In a robot's wrist joint, the thin steel cup of a strain wave gear drives the wrist through its flat bottom. Design the piece inside the cup that centres the bottom, clamps it, and carries the tip of the input shaft.

Datum is the wrist's mounting face, positive toward the cup. On it lies a 0.2 mm friction shim, then the cup's bottom: 4.3 thick, 32 across, with a 16 mm bore. The wrist has the same bore behind the face, 5.5 deep, and it opens into a room that grease must not reach. Eight M3 threads stand on a 24 mm circle in the wrist and run through into that room; shim and cup have matching holes.

The shaft's tip bearing is 6 x 13 x 5 and sits at 8.7 to 13.7. From 20 on, the space belongs to the turning input. The shaft does up to 5000 rpm; the joint passes 74 N m at peak, by friction under the cup. Make 400 a year.

One turned piece does all three jobs, so the cup and the shaft's tip share one centre.

- **Centring:** a spigot of 15.98 mm slides into the 16 mm bores. It is 8.5 long: 4.3 through the cup, 0.2 through the shim and 4 into the wrist. It is solid, but grease can still creep through its 0.02 mm of play and along the eight threads. So a bead of liquid gasket is laid round the wrist's bore, 3 mm deep, before the shim goes on; the spigot pushes it inward, away from the friction faces. Thread locker on the screws seals the threads.
- **Clamping:** the torque passes by friction, so the screws' pull must be spread evenly. A flange 4 mm thick covers the cup's whole 32 mm seat, with eight 3.4 mm holes.
- **Bearing:** a collar 18 mm across holds the 13 mm outer ring, with 2.5 mm of wall. The M3 heads reach in to radius 9.25, so it can hardly be larger. Its seat is at 8.5, which leaves the bearing 0.2 mm of end play, and a relief behind keeps the inner ring free. The collar ends at 14, well short of the input.

It is C45 steel, turned, drilled and blackened.

CAD program (OpenSCAD, mm):

```openscad
/*
J5 clamp ring. Centres the flexspline on the wrist and clamps it there; the tip of the input shaft runs in it.

The wrist's mounting face, the brief's datum, lies at y = -27, and the cup is on its -y side: a height h in the brief is y = -27 - h.
*/

$fn = 96;
eps = 0.5;

CLEAR_M3 = 3.4;

CUP_BOSS = 32;
CUP_BOSS_T = 4.3;
CUP_BORE = 16;
CUP_BOSS_PCD = 24;
CUP_BOSS_COUNT = 8;
J5_TIP_BEARING_OD = 13;
SLIP = 0.02;
J5_FACE_Y = -27;  // where the cup is screwed to the wrist, over a friction shim
GRIP_SHIM = 0.2;
CLAMP_RING_Y = [-23, J5_FACE_Y - GRIP_SHIM - CUP_BOSS_T, -35.5, -41];  // ends of its spigot, flange and boss
CLAMP_RING_BOSS = 18;

// The profile's coordinates are (radius, height).
module clamp_ring_profile() {
    tip = CLAMP_RING_Y[0];
    under = CLAMP_RING_Y[1];
    top = CLAMP_RING_Y[2];
    end = CLAMP_RING_Y[3];
    spigot = (CUP_BORE - SLIP) / 2;
    rim = CUP_BOSS / 2;
    boss = CLAMP_RING_BOSS / 2;
    seat = J5_TIP_BEARING_OD / 2;
    c = 0.4;

    polygon([
        // wrist side
        [0, tip], [spigot - c, tip], [spigot, tip - c],
        [spigot, under], [rim - c, under], [rim, under - c],
        // flange and boss
        [rim, top], [boss, top], [boss, end],
        // bearing seat
        [seat + c, end], [seat, end + c], [seat, top],
        [seat - 1, top], [seat - 1, top + 1], [0, top + 1]
    ]);
}

module clamp_ring_holes() {
    for (k = [0 : CUP_BOSS_COUNT - 1])
        rotate([0, 0, 360 * k / CUP_BOSS_COUNT])
            translate([CUP_BOSS_PCD / 2, 0, CLAMP_RING_Y[2] - eps])
                cylinder(d = CLEAR_M3, h = CLAMP_RING_Y[1] - CLAMP_RING_Y[2] + 2 * eps);
}

// The ring's axis lies along y.
rotate([-90, 0, 0])
    difference() {
        rotate_extrude() clamp_ring_profile();
        clamp_ring_holes();
    }
```
